The last gear of a wheel-drive servo turns endlessly and carries the wheel. Datum: its lower end, z up, mm.

It is driven by an 11-tooth pinion: module 0.6, 20°, shift +0.35, 11.4 away, z 1.1 to 6.5, where a wider wheel begins above it, 15.64 across and up to z 10.1, which passes 3.58 from our axis. Below, it turns on a fixed boss 4.88 across whose top, at z 3.8, bears its weight. Above, it runs in a bush with a 6.05 bore (6.01 once pressed in), z 11.0 to 13.2, and it may lift 0.2.

Wheels start at z 14.2. They fit the 25-tooth, 5.9 mm servo spline over at least 3 mm, with a central 2.6 tapping screw.

A jam brings 0.675 N m, and the robot puts 1.8 kg on the tip. The lid's walls are 8.7 from the axis. Greased, indoors, up to 56 rpm. We need 200,000 a year.

Centres of 11.4 mm at module 0.6 make 38 teeth in all, so this wheel has 27. Wheel, shaft and spline are one acetal moulding, which runs well in grease and needs no joint to pass 0.675 N m.

A jam puts 83 N on the teeth. Over 4.9 mm of face that is 28 MPa, and tooth form and notch raise it to an estimated 85 MPa against about 90. It should bear a jam, to be tested, but not a hard blow.

The wheel reaches 0.6 mm below the pinion, so lifting 0.2 mm costs no face at that end, and it stops 0.5 mm below the wider wheel. A 1.8 mm web and a 1.5 mm rim keep the sections thin, and a core hollows the hub.

The journal is 5.93 mm. The 6.7 mm hub ends at z 10.8 and stops the lift against the bush. The spline's tapered tip leads into the bush and leaves 3.3 mm of full teeth. The pilot hole is 2.1 mm.

The model, in build123d:

```python
"""Output gear. Output wheel and splined shaft in one; it has no stop lug."""

from collections import namedtuple
from math import acos, cos, pi, radians, sin, tan
from build123d import *

COVER_H = 6
MIDDLE_H = 20.9
DRAFT = 0.6
SLOPE = tan(radians(DRAFT))
EDGE_R = 0.6
LEAD_IN = 0.3
HEAD_PROUD = 0.4
NOSE_H = 12.9
Mesh = namedtuple("Mesh", "module pinion wheel face shift addendum thinning")
MESH_1 = Mesh(0.25, 9, 62, 1, 0.4, 1, (0, 0.05))
MESH_2 = Mesh(0.3, 12, 52, 1.7, 0.4, 0.95, (0.03, 0.02))
MESH_4 = Mesh(0.6, 11, 27, 4.9, 0.35, 0.9, (0.06, 0))
PRESSURE_ANGLE, TIP_CLEARANCE = 20, 0.25


def wheel_tip_r(mesh):
    return mesh.module * (mesh.wheel / 2 + mesh.addendum - mesh.shift)


FLOAT = 0.2  # how far the gears of one shaft can lift off their lower thrust face
FACE_GAP = 0.5
GEAR_1_H = MESH_1.face + MESH_2.face + 2 * FACE_GAP
HUB_D, LOWER_HUB_D, HUB_UNDER, OUTPUT_WEB, OUTPUT_RIM_D = 6.7, 7.4, 0.5, 1.8, 11.4
OVERHANG = 0.6  # the output wheel reaches this far below its pinion
SOCKET_D, SOCKET_H, CORE_D, CORE_H = 5, 3.8, 3.2, 10.1
OUTPUT_H = 18.4
SPLINE_TEETH, SPLINE_D, SPLINE_ROOT_D, SPLINE_L = 25, 5.9, 5.4, 4.2  # 25-tooth servo spline
TIP_D, TIP_L = 5, 1
HORN_PILOT_D, HORN_PILOT_L = 2.1, 7
BUSH_BORE = 6.05
BUSH_H = 2.2
BUSH_FLANGE = 1
RUN = 0.12  # on diameter, the least at which two mouldings never bind; pressing the bush takes 0.04 off its share
SHAFT_D = BUSH_BORE - RUN
DECK_H = 16.6
THRUST_H = 0.4
BASE_Z = HEAD_PROUD
LOWER_Z = BASE_Z + COVER_H
UPPER_Z = LOWER_Z + MIDDLE_H
GEAR_1_Z = LOWER_Z + DECK_H + THRUST_H
GEAR_3_Z = GEAR_1_Z + GEAR_1_H
OUTPUT_Z = GEAR_3_Z - OVERHANG - HUB_UNDER
BUSH_Z = UPPER_Z + NOSE_H - BUSH_FLANGE - BUSH_H
HUB_H = BUSH_Z - FLOAT - OUTPUT_Z


def level(z):
    return Plane.XY.offset(z)


def drafted(section, amount, end_r=0):
    """A prism that draws in by the mould's draft as it leaves its section, upward or downward; end_r rounds its far end."""
    root = Plane(section.center(), z_dir=(0, 0, amount))
    with BuildPart() as prism:
        extrude(section, abs(amount), dir=root.z_dir)
        draft(prism.faces().filter_by(Plane.XY, reverse=True), root, DRAFT)
        if end_r:
            fillet(edges_at(prism, root.origin.Z + amount), end_r)
    return prism.part


def turned(points, x=0):
    """A half section (radius, height) about an upright axis at x."""
    with BuildSketch(Plane.XZ) as section:
        with Locations((x, 0)):
            Polygon(*points, align=None)
    return section.sketch


def edges_at(builder, z):
    """The outer edges of the flat faces at that height."""
    faces = builder.faces().filter_by(Plane.XY).filter_by_position(Axis.Z, z - 0.001, z + 0.001)
    return [edge for face in faces for edge in face.outer_wire().edges()]


def circles_at(builder, z):
    return builder.edges().filter_by(GeomType.CIRCLE).filter_by_position(Axis.Z, z - 0.001, z + 0.001)


def toothed(mesh, teeth, shift, thinning, phase, z):
    """An involute spur gear's outline; one arc, tangent to both flanks, rounds each root."""
    angle, pitch_r, step = radians(PRESSURE_ANGLE), mesh.module * teeth / 2, 2 * pi / teeth
    base_r, tip_r = pitch_r * cos(angle), pitch_r + mesh.module * (mesh.addendum + shift)
    root_r = pitch_r - mesh.module * (mesh.addendum + TIP_CLEARANCE - shift)

    def roll(r):
        return acos(min(base_r / r, 1))

    def half(r):
        return (pi / 2 + 2 * shift * tan(angle) - thinning / mesh.module) / teeth + tan(angle) - angle - tan(roll(r)) + roll(r)

    def root_below(r):
        gap = step / 2 - half(r)
        return r * (cos(gap) - sin(gap) * tan(pi / 4 - (roll(r) + gap) / 2))

    def at(r, turn):
        return r * cos(turn), r * sin(turn)

    form_r = min((root_r + mesh.module * k / 200 for k in range(200)), key=lambda r: abs(root_below(r) - root_r))
    radii = [form_r + (tip_r - form_r) * (k / 5) ** 1.5 for k in range(6)]
    with BuildSketch(level(z)) as outline:
        with BuildLine():
            for k in range(teeth):
                mid = (k + phase) * step
                Spline([at(r, mid - half(r)) for r in radii])
                ThreePointArc(at(tip_r, mid - half(tip_r)), at(tip_r, mid), at(tip_r, mid + half(tip_r)))
                Spline([at(r, mid + half(r)) for r in radii[::-1]])
                ThreePointArc(at(form_r, mid + half(form_r)), at(root_r, mid + step / 2), at(form_r, mid + step - half(form_r)))
        make_face()
    return outline.sketch


def wheel_section(mesh, z=0):
    return toothed(mesh, mesh.wheel, -mesh.shift, mesh.thinning[1], 0 if mesh.pinion % 2 else 0.5, z)


def tip_chamfer(tip_r, end, inward):
    """The half section of what is cut from the tips of teeth or ribs at one end, so that they slide into place."""
    return turned([(tip_r - LEAD_IN, end), (tip_r + LEAD_IN, end), (tip_r + LEAD_IN, end + 2 * LEAD_IN * inward)])


def spline_section(z):
    """The 25 rounded serrations of the output shaft."""
    step, flank_d = 360 / SPLINE_TEETH, (SPLINE_D + SPLINE_ROOT_D) / 2

    def at(d, teeth):
        return Vector(d / 2, 0).rotate(Axis.Z, teeth * step)

    with BuildSketch(level(z)) as section:
        with BuildLine():
            for k in range(SPLINE_TEETH):
                ThreePointArc(at(flank_d, k - 0.25), at(SPLINE_D, k), at(flank_d, k + 0.25))
                ThreePointArc(at(flank_d, k + 0.25), at(SPLINE_ROOT_D, k + 0.5), at(flank_d, k + 0.75))
        make_face()
    return section.sketch


face, spline_z = MESH_4.face + OVERHANG, OUTPUT_H - SPLINE_L
with BuildPart() as gear:
    # Wheel with a central web, hub and journal
    extrude(wheel_section(MESH_4, HUB_UNDER), face)
    revolve(tip_chamfer(wheel_tip_r(MESH_4), HUB_UNDER + face, -1), Axis.Z, mode=Mode.SUBTRACT)
    with BuildSketch(level(HUB_UNDER), level(HUB_UNDER + (face + OUTPUT_WEB) / 2)):
        Circle(OUTPUT_RIM_D / 2)
    extrude(amount=(face - OUTPUT_WEB) / 2, mode=Mode.SUBTRACT)
    low, r, web = LOWER_HUB_D / 2, HUB_D / 2, HUB_UNDER + face / 2
    revolve(turned([(0, 0), (low, 0), (low + web * SLOPE, web), (r + (HUB_H - web) * SLOPE, web), (r, HUB_H), (SHAFT_D / 2, HUB_H),
                    (SHAFT_D / 2, spline_z), (0, spline_z)]), Axis.Z)
    fillet(circles_at(gear, web - OUTPUT_WEB / 2) + circles_at(gear, web + OUTPUT_WEB / 2), EDGE_R)

    # Spline with a tapered tip, which also leads the shaft into the bush
    add(drafted(spline_section(spline_z), SPLINE_L))
    revolve(turned([(TIP_D / 2, OUTPUT_H), (TIP_D / 2 + TIP_L, OUTPUT_H - 2 * TIP_L), (TIP_D / 2 + TIP_L, OUTPUT_H)]), Axis.Z, mode=Mode.SUBTRACT)

    # Round socket for the fixed boss, and the horn screw's pilot hole
    r = SOCKET_D / 2
    revolve(turned([(0, 0), (r + LEAD_IN, 0), (r, LEAD_IN), (r, SOCKET_H), (CORE_D / 2, SOCKET_H), (CORE_D / 2 - (CORE_H - SOCKET_H) * SLOPE, CORE_H), (0, CORE_H)]), Axis.Z, mode=Mode.SUBTRACT)
    r = HORN_PILOT_D / 2
    revolve(turned([(0, OUTPUT_H), (r + LEAD_IN, OUTPUT_H), (r, OUTPUT_H - LEAD_IN), (r - HORN_PILOT_L * SLOPE, OUTPUT_H - HORN_PILOT_L), (0, OUTPUT_H - HORN_PILOT_L)]), Axis.Z, mode=Mode.SUBTRACT)

result = gear.part
```
